We need the lamp shade of a small show drone, 20,000 a year, to spread the light of LEDs that shine down from 65.9 mm above the floor around a central battery. It hangs under a body whose rim, at 68.5 mm, is an octagon 81.4 mm over the axis faces and 71.2 mm over the diagonals, with foam, sticky on both faces, squeezed to 1 mm between them and a locating lip, 1.75 mm inside the outline, that reaches down to 66.7 mm. Below, a removable base, 50.4 mm over the axis faces and 61.6 mm over the diagonals, has its rim at 9 mm and a lip, 1.5 mm inside the outline, that reaches up to 10.5 mm, and presses foam upward at 10.9 mm; the 37.6 mm square battery must pass through, as must four 5.4 mm bosses 17.5 mm out on the axes, while propeller tips sweep 38.5 mm from the centre line on the diagonals, about 58 mm up, outdoors from -20 to 50 °C.

The shade must pass light, stand knocks and stay clear of the propellers. I mould it in a diffusing grade of PC with a wall of about 1.3 mm, which fits outside the body's lip.

It tapers from the body's octagon to the base's smaller outline, so it draws off its core. Near 58 mm its diagonal faces stand about 34.4 mm out, which leaves 4 mm to the blade tips.

Eight thin ribs inside the axis faces end at 66.7 mm, against the body's lip. They, and not the base's screws, set the upper foam's squeeze. A ledge 1.5 mm thick at the bottom takes the push of the base's foam. Its opening is 38.6 mm across, so the battery passes with 0.5 mm a side and the shade can stay on, held by the sticky upper foam while the base is off. Four notches clear the bosses.

The model, in build123d:

```python
"""Diffuser."""

from functools import cache
from math import radians, sqrt, tan
from build123d import *

DRAFT = 0.6
WAIST_LOW = 68.5
WAIST_HALF = 40.7
LIP_INSET, LIP_WALL, LIP_HIGH = 1.75, 1, 1.8  # the body's lip, which locates the diffuser
GASKET_GAP = 1
RIB = 1
SHELL_WALL = 1.25
DIFFUSER_TOP = WAIST_LOW - GASKET_GAP
DIFFUSER_ROWS = [(9.4, 25.2, 30.8, 10), (37, 32.9, 33.3, 3.5), (64.6, 40.6, 34.8, 2.4), (DIFFUSER_TOP, 40.7, 35.5, 2)]
BASE_FLOOR = 8.2
BASE_GASKET_GAP = 2.7
DOOR_HALF = 19.3  # the opening in the diffuser's ledge, which the battery passes
BASE_LIP, LEDGE_LOW, LEDGE, STOP_SIDE = SHELL_WALL + 0.25, BASE_FLOOR + BASE_GASKET_GAP, 1.5, 6
BOSS_NOTCH = (6.4, 20.4, 1.5)  # wide, how far out, and its corner


def slope(angle):
    return tan(radians(angle))


def level(z):
    return Plane.XY.offset(z)


def octagon_corners(half, diag):
    side = diag * sqrt(2) - half
    return [(half, -side), (half, side), (side, half), (-side, half), (-half, side), (-half, -side), (-side, -half), (side, -half)]


def octagon(half, diag, corner):
    with BuildSketch() as outline:
        Polygon(*octagon_corners(half, diag), align=None)
        fillet(outline.vertices(), corner)
    return outline.sketch


def rounded(width, length, corner):
    with BuildSketch() as outline:
        RectangleRounded(width, length, corner)
    return outline.sketch


def bent(points):
    """A flat figure through (x, y) corners and (x, y, radius) bends."""
    with BuildSketch() as outline:
        with BuildLine():
            Polyline(*[p[:2] for p in points], close=True)
        make_face()
        for x, y, radius in (p for p in points if len(p) == 3):
            fillet(outline.vertices().sort_by_distance((x, y, 0))[0], radius)
    face = outline.sketch.face()
    return face if face.normal_at().Z > 0 else -face


def lofted(*rows):
    """A solid with straight flanks through (z, outline) rows."""
    return Solid.make_loft([outline.face().outer_wire().moved(Location((0, 0, z))) for z, outline in rows], ruled=True)


def blade(width, length, foot, tip, angle=DRAFT, corner=0.3):
    """A drafted rib or slot about the z axis: width by length at z = tip, larger toward z = foot."""
    more = abs(tip - foot) * slope(angle)
    return lofted(*sorted([(foot, rounded(width + 2 * more, length + 2 * more, corner + more)), (tip, rounded(width, length, corner))], key=lambda row: row[0]))


def shell_section(row, wall):
    z, half, diag, corner = row
    return octagon(half - 1.08 * wall, diag - 1.02 * wall, corner - wall).face().outer_wire().moved(Location((0, 0, z)))


def diffuser_skin(wall=0.0):
    """The diffuser as a solid, a taper under an upright band; with a wall, the room inside it."""
    sections = [shell_section(row, wall) for row in DIFFUSER_ROWS]
    with BuildPart() as skin:
        add([Solid.make_loft(sections[:3]), Solid.make_loft(sections[2:], ruled=True)])
    return skin.part


def lower_rim(inset=0.0):
    """The outline where diffuser and base meet."""
    return octagon(*[size - inset for size in DIFFUSER_ROWS[0][1:]])


def lower_opening(inset):
    """The corners of the opening in the diffuser's ledge, which is notched round the four bosses."""
    half, diag, corner = (size - inset for size in DIFFUSER_ROWS[0][1:])
    wide, reach, radius = BOSS_NOTCH
    side = diag * sqrt(2) - half
    quarter = [(half, -side, corner), (half, -wide / 2, 0.5), (reach, 0.9 - wide / 2, radius), (reach, wide / 2 - 0.9, radius), (half, wide / 2, 0.5), (half, side, corner)]
    return [(x * c - y * s, x * s + y * c, r) for c, s in ((1, 0), (0, 1), (-1, 0), (0, -1)) for x, y, r in quarter]


@cache
def make_diffuser():
    low, stop = DIFFUSER_ROWS[0][0], WAIST_LOW - LIP_HIGH
    with BuildPart() as room:
        add(diffuser_skin(SHELL_WALL))
        split(bisect_by=level(LEDGE_LOW + LEDGE))
        for side in (-1, 1):  # stops under the body's lip, which set the gasket's squeeze
            with PolarLocations(WAIST_HALF, 4):
                add(Pos(0, side * STOP_SIDE) * blade(2 * (LIP_INSET + LIP_WALL) - 0.3, RIB - 0.2, stop - 8, stop), mode=Mode.SUBTRACT)
    with BuildPart() as diffuser:
        add(diffuser_skin())
        add(room.part, mode=Mode.SUBTRACT)
        extrude(level(low) * lower_rim(BASE_LIP - 0.2), amount=LEDGE_LOW - low, mode=Mode.SUBTRACT)  # ledge for the base's gasket
        extrude(level(LEDGE_LOW) * bent(lower_opening(DIFFUSER_ROWS[0][1] - DOOR_HALF)), amount=LEDGE, mode=Mode.SUBTRACT)
    return diffuser.part


result = make_diffuser()
```
